Your part joins the robot's column to its base and covers the opening in the shell. The origin is the column's axis.

The column is a profile of 185 x 200 mm with M8 threads at (±85, ±92.5) and two 4 mm dowels at (0, ±94), each 6 mm proud. Below are four supports centred on (±130, ±100), each with M6 threads 13 mm to either side in x and 12 mm in y. Three cable plugs, 20 mm thick, stand up into the column at x = -52, y = -25, 20 and 65; they must stay in place when the column is lifted off.

The shell's opening is 482 mm across, and the shell has to slide up past this part. One support can take 500 N. We build 500 robots a year.

I choose a flat 6 mm disc of 6061, cut by laser. At 480 mm it fills the shell's opening, with 1 mm left all round for the shell to pass.

The load crosses from the column's side at x = 92.5 to the nearest screws at x = 117. That is 500 N x 24.5 mm on a strip about as wide as the screw group and its surroundings, say 56 mm: 12,250 / (56 x 6² / 6) = 36 N/mm². The thickness is comfortable, and it also sinks the M6 countersunk heads fully.

A window of 140 x 164 mm lets the disc rise over the plugs with the column attached. It stays inside the column's walls, so their ends are still supported. Four 9 mm holes take the column's screws from below, and two 4.1 mm holes fit over its dowels.

The model, in CadQuery:

```python
"""Foot disc."""

import cadquery as cq

POST_X = 130
POST_Y = 100
POSTS = [(sx * POST_X, sy * POST_Y) for sy in (1, -1) for sx in (1, -1)]
DOWEL_HOLE = 4.1
DISC_D, DISC_T = 480, 6
PAD_SCREWS = [(x, y) for x in (13, -13) for y in (12, -12)]
DISC_SCREWS = [(x + u, y + v) for x, y in POSTS for u, v in PAD_SCREWS]
COLUMN_W = 185
COLUMN_D = 200
COLUMN_WALL = 3
SCREW_PORT_R = 7.5
COLUMN_SCREWS = [(sx * (COLUMN_W / 2 - SCREW_PORT_R), sy * (COLUMN_D / 2 - SCREW_PORT_R)) for sx in (1, -1) for sy in (1, -1)]
COLUMN_PINS = [(0, s * (COLUMN_D / 2 - COLUMN_WALL - 3)) for s in (1, -1)]
DISC_WINDOW = (140, 164, 15)
CLEAR = {3: 3.4, 4: 4.5, 5: 5.5, 6: 6.6, 8: 9}
SINK = 2.25

window_x, window_y, window_r = DISC_WINDOW
window = (
    cq.Workplane("XY")
    .rect(window_x, window_y)
    .extrude(DISC_T)
    .edges("|Z")
    .fillet(window_r)
)

disc = (
    cq.Workplane("XY")
    .circle(DISC_D / 2)
    .extrude(DISC_T)
    .faces(">Z")
    .workplane(origin=(0, 0, DISC_T))
    .pushPoints(COLUMN_SCREWS)
    .hole(CLEAR[8])
    .pushPoints(COLUMN_PINS)
    .hole(DOWEL_HOLE)
    .pushPoints(DISC_SCREWS)
    .cskHole(CLEAR[6], SINK * 6, 90)
    .cut(window)
)

result = disc
```
